All cables of a rotary table enter through one removable plate on its connector box, and the fitter lifts it to unplug the leads behind. Take the centre of the box's opening as datum: the opening is 88 × 48 mm, with M4 nuts at ±50 and ±29 mm. The box's wall reaches 58 mm to each side, 40 mm up and 37 mm down. A foam gasket lies between, squeezed to 2 mm on steel stops. The plate holds a power and an encoder feed-through (M20 × 1.5, hexagon 22 mm across flats) and a signal one (M16 × 1.5, hexagon 18 mm), screwed in from outside. It carries 230 V, so it needs its own earth connection inside. Coolant strikes it; IP65 applies. The number is 1,000 a year.

The feed-throughs screw straight into the plate, so no nuts have to be held behind it. That asks for thickness: 4 mm of S235 gives 2.7 turns of the 1.5 mm pitch. The plate is laser-cut, tapped, and powder coated except for its threads and earth point.

At 114 × 72 mm with 5 mm corners, it covers the opening with 13 mm at the sides and 12 mm above and below for the gasket, and stays inside the box's wall. Four 4.5 mm holes match the nuts.

The sockets stand in a row 30 mm apart, 6 mm above centre. Two 22 mm hexagons measure 25.4 mm over their corners, so at least 4.6 mm stays between them. The space below the row takes an M4 thread for the earth screw, needed because foam and coating insulate the plate from the box. That thread goes right through, so its screw is set in sealant.

The part in CadQuery (millimetres):

```python
"""Connector plate. Origin at the centre of the box's opening, on the gasket's side; y points down, z outward."""

import cadquery as cq

# thread diameters
M4, M4_CLEAR = 4, 4.5
M16X15 = 16
M20X15 = 20

SOCKETS_W, SOCKETS_H, SOCKETS_T, SOCKETS_ROW = 114, 72, 4, -6
POWER_AT, ENCODER_AT, SIGNAL_AT = [(k * 30, SOCKETS_ROW) for k in (-1, 0, 1)]
LID_EARTH_AT = (-32, 15)
SOCKETS_SCREWS = (100, 58)

plate = (
    cq.Workplane("XY")
    .rect(SOCKETS_W, SOCKETS_H)
    .extrude(SOCKETS_T)
    .edges("|Z")
    .fillet(5)
    .faces(">Z")
    .workplane(origin=(0, 0, 0))
    .rect(*SOCKETS_SCREWS, forConstruction=True)
    .vertices()
    .hole(M4_CLEAR)
    .pushPoints([POWER_AT, ENCODER_AT])
    .hole(M20X15)
    .pushPoints([SIGNAL_AT])
    .hole(M16X15)
    .pushPoints([LID_EARTH_AT])
    .hole(M4)
)

result = plate
```
